A ring is needed between the screwed-in bonnet of an air regulator and its rubber diaphragm, so that tightening (6 N m, about 1 kN of thrust) neither twists nor crushes the rubber.

Datum: a step in the body, 26.9 to 28.5 mm across.
- Diaphragm: rests 1.5 mm below the step, 1 mm thick. Its rim bead, 24.7 to 26.9 mm across, is 1.8 mm high when free and must be held against pulling inwards.
- Bonnet: its end comes to +2.5 and covers 23.8 to 28.3 mm. Six ribs, 1.6 mm wide, reach further in, four of them to 16.7 mm and two to 19.1 mm. A moulding stub under 0.7 mm tall stands between 23.2 and 26.4 mm.
- Diaphragm plate: 17.4 mm across, top at +0.5. It must stop after rising 0.5 mm, with up to 314 N behind it.
- A 15.2 mm spring passes through the middle.

Yearly need: 200,000.

The bonnet has to slide on this ring while the rubber stays still, which suits acetal, and the shape moulds in one shot.

The ring is 28.3 mm across and lands on the body's step. The bead is therefore always squeezed from 1.8 to 1.5 mm, however hard the bonnet is tightened. A lip reaches 0.6 mm below the step, just inside the bead, and hooks it against the diaphragm's pull.

The 16 mm bore clears the spring by 0.4 mm all round and overlaps the plate by 0.7 mm. The flange's underside is at +1.0, which gives the 0.5 mm of lift. The flange is only 1.5 mm thick, but the bonnet's ribs back it.

A groove 0.7 mm deep runs right round the top, because the bonnet's stub can stop at any angle. The bonnet then bears on the outer land, directly over the step, and the thrust goes straight into the body.

CAD program (CadQuery, mm):

```python
"""Slip ring. Lands on the body's step, which sets the bead's squeeze; its lip hooks the bead and its flange stops the diaphragm plate."""

import cadquery as cq

PORT_Z = 93
CHAMBER_D = 22.6
LEDGE = 11.8
STEP_H = 1.5
MEMBRANE = 1
SQUEEZE = 0.2
RIM_BEAD_D = 24.7
SLIP_D, SLIP_BORE, SLIP_T, SLIP_LIP, RELIEF_LIFT = 28.3, 16, 2.5, 0.6, 0.5
GATE_ROOM, GATE_TRACK = 0.7, (23.2, 26.4)  # room for a gate's vestige; the slip ring's groove under the bonnet's gate
DISC_T = 1.21
DIAPHRAGM_Z = PORT_Z + LEDGE
DISC_Z = DIAPHRAGM_Z + MEMBRANE - SQUEEZE
SLIP_Z = DIAPHRAGM_Z + STEP_H
SPRING_Z = DISC_Z + DISC_T


def spin(*corners):
    """Revolves an outline of (diameter, height) or (diameter, height, corner radius) about the Z axis."""
    points = [(c[0] / 2, c[1]) for c in corners]
    outline = cq.Sketch().polygon(points + points[:1])
    for d, z, radius in (c for c in corners if len(c) == 3):
        outline = outline.reset().vertices(cq.selectors.NearestToPointSelector((d / 2, z, 0))).fillet(radius)
    return cq.Workplane("XZ").placeSketch(outline.reset()).revolve(360, (0, 0, 0), (0, 1, 0))


stop = SPRING_Z + RELIEF_LIFT - SLIP_Z
ring = spin((SLIP_D - 0.1, 0), (SLIP_D, SLIP_T), (SLIP_BORE, SLIP_T), (SLIP_BORE, stop), (CHAMBER_D, stop, 0.5), (CHAMBER_D + 0.1, -SLIP_LIP, 0.3),
            (RIM_BEAD_D - 0.5, -SLIP_LIP), (RIM_BEAD_D - 0.45, 0))
floor, (inner, outer) = SLIP_T - GATE_ROOM, GATE_TRACK
ring = ring.cut(spin((inner, SLIP_T), (inner + 0.1, floor, 0.3), (outer - 0.1, floor, 0.3), (outer, SLIP_T)))  # clears the bonnet's gate at any angle

result = ring
```
